- Needed: 300 a year, for the corners of a motion platform's chassis.
- It joins two side plates above a gearbox and ties them to the gearbox's top.
- Datum: middle of the seat plane, which rises at 51° toward the machine's centre.
- Side plates: flanges in that plane with M8 nuts 68 mm either side of the middle, at −49, 0 and 49 mm along the slope.
- Gearbox: level top face 55 mm below the datum, with an M10 thread 81 mm outward of it.
- A lid begins just above; stay within 70 mm up the slope.
- Load: when the corner's foot is pressed hard, the side plates pull or push across this part with about 3 kN, and they twist.
- The finished corner, about 80 kg, is lifted by this part and the M10 thread.

Two planes 51° apart have to be joined, so this is a plate with a single bend: 4.76 mm S355 of the cold-forming grade, laser cut, with a 9 mm inside radius.

The body is 162 mm wide and takes six M8 screws. Two windows of 98 x 42 mm leave three cross strips of 16 mm. Together they have 228 mm², so 3 kN gives only 13 MPa of direct stress. Twisting of the corner governs instead, and it peaks where the tab leaves the body. The reliefs there are 5 mm wide and end in half circles. I still expect high local stress at these points, and they need a strain test.

The tab narrows from 72 to 32 mm toward the M10 screw on the gearbox. The upper window gives the hoist its second hold. The upper edge ends 68 mm up the slope, short of the lid.

The part in CadQuery (millimetres):

```python
"""Bridge, drawn with its seat plane flat at z = 0: the datum is the origin, x runs across, y up the slope and z away from the side plates."""

from math import cos, radians, sin, tan
import cadquery as cq

BRIDGE_T = 4.76
CHEEK_T = 6.35
BRIDGE_R = 9
BRIDGE_BEND = BRIDGE_T + BRIDGE_R
CLEAR = {4: 4.5, 5: 5.5, 6: 6.6, 8: 9, 10: 11, 12: 13, 24: 25}
BASE_TOP = 122
RISER = 26
SHAFT_HEIGHT = 132
SHAFT_Z = BASE_TOP + CHEEK_T + RISER + SHAFT_HEIGHT
GEAR_TOP = 371 - SHAFT_Z
TOP_BOLT_U = 613
SLOPE, SLOPE_U, SLOPE_Z = 51, 532, 426
BRIDGE_HALF, BRIDGE_TOP, BRIDGE_SCREW_V, BRIDGE_SCREW_PITCH = 81, 68, 68, 49
BRIDGE_WINDOW, BRIDGE_WINDOW_AT, BRIDGE_TAB = (98, 42, 5), (31, -27), (36, 16, 14)
PANEL_RELIEF = 5


def setback(reach, angle):
    return reach * tan(radians(angle / 2))


def slope(along, out=0):
    """(u, z) on the sloping seat of the side plates (CHEEK): u runs outward from the machine's centre, z up from the floor."""
    a = radians(SLOPE)
    return SLOPE_U - along * cos(a) + out * sin(a), SLOPE_Z + along * sin(a) + out * cos(a)


def corners(half, y):
    """The upright edges of the flat flange at y, out to half on both sides."""
    return cq.selectors.BoxSelector((-half - 1, y - 1, 1), (half + 1, y + 1, BRIDGE_T - 1))


corner = (SHAFT_Z + GEAR_TOP - SLOPE_Z) / sin(radians(SLOPE))
low = corner + setback(BRIDGE_BEND, SLOPE)
hole = low - (TOP_BOLT_U - slope(corner)[0] - setback(BRIDGE_BEND, SLOPE))
root, tip, past = BRIDGE_TAB
relief = root + PANEL_RELIEF / 2
width, height, radius = BRIDGE_WINDOW

windows = (
    cq.Workplane("XY")
    .pushPoints([(0, e) for e in BRIDGE_WINDOW_AT])
    .rect(width, height)
    .extrude(BRIDGE_T)
    .edges("|Z")
    .fillet(radius)
)

plate = (
    cq.Workplane("XY")
    .moveTo(0, (low + BRIDGE_TOP) / 2)
    .rect(2 * BRIDGE_HALF, BRIDGE_TOP - low)
    .extrude(BRIDGE_T)
    .edges("|Z")
    .fillet(4)
    .pushPoints([(relief, low), (-relief, low)])
    .circle(PANEL_RELIEF / 2)
    .cutBlind(BRIDGE_T)
    .rarray(2 * BRIDGE_SCREW_V, BRIDGE_SCREW_PITCH, 2, 3)
    .circle(CLEAR[8] / 2)
    .cutBlind(BRIDGE_T)
    .cut(windows)
)

bend = (
    cq.Workplane("XZ", origin=(0, low, 0))
    .moveTo(0, BRIDGE_T / 2)
    .rect(2 * root, BRIDGE_T)
    .revolve(SLOPE, (0, BRIDGE_BEND), (-1, BRIDGE_BEND))
)

# The flange is drawn flat, then turned up about the axis of the bend.
flange = (
    cq.Workplane("XY")
    .polyline([
        (root, low),
        (-root, low),
        (-root, low - 14),
        (-tip, hole - past),
        (tip, hole - past),
        (root, low - 14),
    ])
    .close()
    .extrude(BRIDGE_T)
    .edges(corners(root, low - 14))
    .fillet(6)
    .edges(corners(tip, hole - past))
    .fillet(8)
    .moveTo(0, hole)
    .circle(CLEAR[10] / 2)
    .cutBlind(BRIDGE_T)
    .rotate((0, low, BRIDGE_BEND), (-1, low, BRIDGE_BEND), SLOPE)
)

result = plate.union(bend).union(flange)
```
